Two coloured stripes are to show on the right side of a pool robot's top cover. Coordinates in mm: y from mid-axles (nose negative), z from the floor.

The cover's wall is 2.8 thick and leans inward about 10 degrees as it rises. At z 190 its outside lies 148 from the centre plane at y 0, and 145 at y −64. The stripes come through two slots from inside. Slot corners, already less 0.1 all round for play: (−64,197.8), (11.5,197.8), (13,194.2), (−61,194.2); and (−59.5,192.2), (−8,192.2), (−6.5,188.6), (−56.5,188.6).

Inside, the smooth area free for fixing bows outward along its length, by about 1 at its lower edge and about 1.8 at its upper edge, and has corners (−70,200.5), (14,200.5), (20,186), (−58,186). Outside, a raised frame on the cover stands 0.9 proud; stay below it. The slots must not leak under 0.05 bar of suction. Sun and pool water; 60,000 a year.

Both stripes belong to one piece, so they can't be set askew to each other. It is moulded in ASA in the accent colour: it stands the sun, and it can be welded to an ASA cover.

A backing plate 1.5 mm thick follows the inside of the cover and fills the free area less 0.5 mm all round. From it the two bars pass through the slots. They end 0.4 mm proud of the skin before welding. As the ridge described below melts, the piece moves outward by up to 0.3, so they finish at most 0.7 proud, 0.2 below the cover's frame, which takes the scuffs. Bars that stood 0.7 proud before welding would finish up to 1.0 proud, 0.1 above the frame.

Round the plate runs a ridge 0.5 mm wide and 0.3 high. Ultrasonic welding melts it against the cover's inside. It comes to a point of about 80 degrees, where the melt starts evenly all round; a flat top of the same width would melt slowly and unevenly. As a closed ring round both slots, it holds the piece and seals it in one step, with no clips or glue. The bars are drafted by 0.7 degrees toward their tips, so they leave the mould and find their slots easily.

CAD program (CadQuery, mm):

```python
"""Right accent."""

from math import cos, radians, sin
import cadquery as cq

WALL = 2.8  # shell and covers
DRAFT = 0.7
SIDES = (1, -1)
STATIONS = 24
CABIN_FOOT, CABIN_FOOT_Z = (155, 169, 177, 3.7, 4.6), 150
CREASE, CREASE_Z, CREASE_DROP = (145.5, 164, 165.5, 3, 4.4), 203, 4.5
SHOULDER = (135.5, 156, 158, 3, 4.3)
CROWN_Z, CROWN_Y, CROWN_FRONT_DROP, CROWN_REAR_DROP, CROWN_SIDE_DROP = 221.5, 15, 14.5, 12.5, 8
ACCENT_FRAME = [(-70, 200.5), (14, 200.5), (20, 186), (-58, 186)]
ACCENT_BACK_T, WELD_RIDGE = 1.5, (0.5, 0.3)  # width and height of the ridge by which its backing is welded ultrasonically to the cover
ACCENT_BARS = [[(-64, 197.8), (11.5, 197.8), (13, 194.2), (-61, 194.2)], [(-59.5, 192.2), (-8, 192.2), (-6.5, 188.6), (-56.5, 188.6)]]


def both_sides(points):
    """The two halves of a closed, symmetric curve; the points run along one side, from the centre plane to the centre plane."""
    marks = list(range(len(points)))
    ways = [(points[b][0] - points[a][0], 0, 0) for a, b in ((0, 1), (-2, -1))]
    across = lambda spots, s: [cq.Vector(s * x, y, z) for x, y, z in spots]
    return [cq.Edge.makeSpline(across(points, s), tangents=across(ways, s), parameters=marks, scale=False) for s in SIDES]


def skin(rings):
    """A solid with straight bands between its rings, one above the other; the first and last ring are flat."""
    bands = [
        cq.Face.makeRuledSurface(a, b)
        for lower, upper in zip(rings, rings[1:])
        for a, b in zip(both_sides(lower), both_sides(upper))
    ]
    ends = [cq.Face.makeFromWires(cq.Wire.assembleEdges(both_sides(ring))) for ring in (rings[0], rings[-1])]
    return cq.Solid.makeSolid(cq.Shell.makeShell(ends + bands)).fix()


def on_plan(plan, bearing, inset=0.0):
    """The point of a plan at that bearing from the rear. A plan is a full oval, with other reaches and fullness in front and behind."""
    half, front, rear, n_front, n_rear = plan
    across, along = sin(radians(bearing)), cos(radians(bearing))
    reach, n = (rear, n_rear) if along > 0 else (front, n_front)
    r = (abs(across) ** n + abs(along) ** n) ** (-1 / n)
    normal = cq.Vector(abs(across) ** (n - 1) / half, along * abs(along) ** (n - 2) / reach, 0).normalized()
    return half * r * across - inset * normal.x, reach * r * along - inset * normal.y


def outline(plan, inset=0.0):
    """Points along the left side of a plan."""
    return [on_plan(plan, 180 * k / STATIONS, inset) for k in range(STATIONS + 1)]


def crease_z(y):
    return CREASE_Z - CREASE_DROP * (y / CREASE[1]) ** 2


def crown_z(x, y):
    along = CROWN_FRONT_DROP * ((CROWN_Y - y) / (CROWN_Y + SHOULDER[1])) ** 2 if y < CROWN_Y else CROWN_REAR_DROP * ((y - CROWN_Y) / (SHOULDER[2] - CROWN_Y)) ** 3
    return CROWN_Z - along - CROWN_SIDE_DROP * abs(x / SHOULDER[0]) ** 3.5


def cabin(inset=0.0):
    """The sides of the outer body, or what lies that far inside them: side band and facet, closed by a flat top above the shoulder."""
    foot = [(x, y, CABIN_FOOT_Z - inset) for x, y in outline(CABIN_FOOT, 0.92 * inset)]
    crease = [(x, y, crease_z(y) - 0.5 * inset) for x, y in outline(CREASE, 0.9 * inset)]
    shoulder = [(x, y, crown_z(*p) - inset) for (x, y), p in zip(outline(SHOULDER, 0.35 * inset), outline(SHOULDER))]
    top = [(x, y, CROWN_Z) for x, y, _ in shoulder]
    return skin([foot, crease, shoulder, top])


def accent_prism(points, radius, draft=0.0):
    section = cq.Sketch().polygon([*points, points[0]]).vertices().fillet(radius)
    return cq.Workplane("YZ", origin=(SHOULDER[0] + 2, 0, 0)).placeSketch(section).extrude(20, taper=draft)


def frame_corner(k, inset):
    """The k-th corner of the free area, or of an outline that far inside it, as y and z."""
    before, corner, after = (cq.Vector(*ACCENT_FRAME[(k + j) % len(ACCENT_FRAME)]) for j in (-1, 0, 1))
    way_in, way_out = (corner - before).normalized(), (after - corner).normalized()
    return corner + (way_out - way_in) * (inset / way_in.cross(way_out).Length)


def weld_ridge():
    """The left accent's ridge, one closed ring with mitred corners; its point, of about 80 degrees, touches the cover's inside."""
    width, height = WELD_RIDGE
    middle = 1.2 + width / 2
    profile = [(middle - width, 2 * height), (middle, 0), (middle + width, 2 * height)]  # twice the ridge's size: the lower half is sunk into the backing
    cover_inside = cabin(WALL)

    def spot(k, f, inset, depth):
        p = frame_corner(k, inset) * (1 - f) + frame_corner(k + 1, inset) * f
        ray = cq.Edge.makeLine(cq.Vector(0, p.x, p.y), cq.Vector(200, p.x, p.y))
        reach = max(v.X for v in ray.intersect(cover_inside).Vertices())
        return cq.Vector(reach - depth, p.x, p.y)

    faces = []
    for k in range(len(ACCENT_FRAME)):
        edges = [cq.Edge.makeSpline([spot(k, j / 6, *row) for j in range(7)], parameters=list(range(7))) for row in profile]
        faces += [cq.Face.makeRuledSurface(a, b) for a, b in zip(edges, edges[1:] + edges[:1])]
    return cq.Solid.makeSolid(cq.Shell.makeShell(faces)).fix()


def make_left_accent():
    height = WELD_RIDGE[1]
    backing = [frame_corner(k, 0.5).toTuple() for k in range(len(ACCENT_FRAME))]
    accent = accent_prism(backing, 0.3).intersect(cabin(WALL + height))
    accent = accent.union(weld_ridge())
    outside = cabin(-0.4)
    for bar in ACCENT_BARS:
        accent = accent.union(accent_prism(bar, 0.8, DRAFT).intersect(outside))  # welding moves them outward by up to the ridge's height
    return accent.cut(cabin(WALL + height + ACCENT_BACK_T))


result = make_left_accent().mirror("YZ")
```
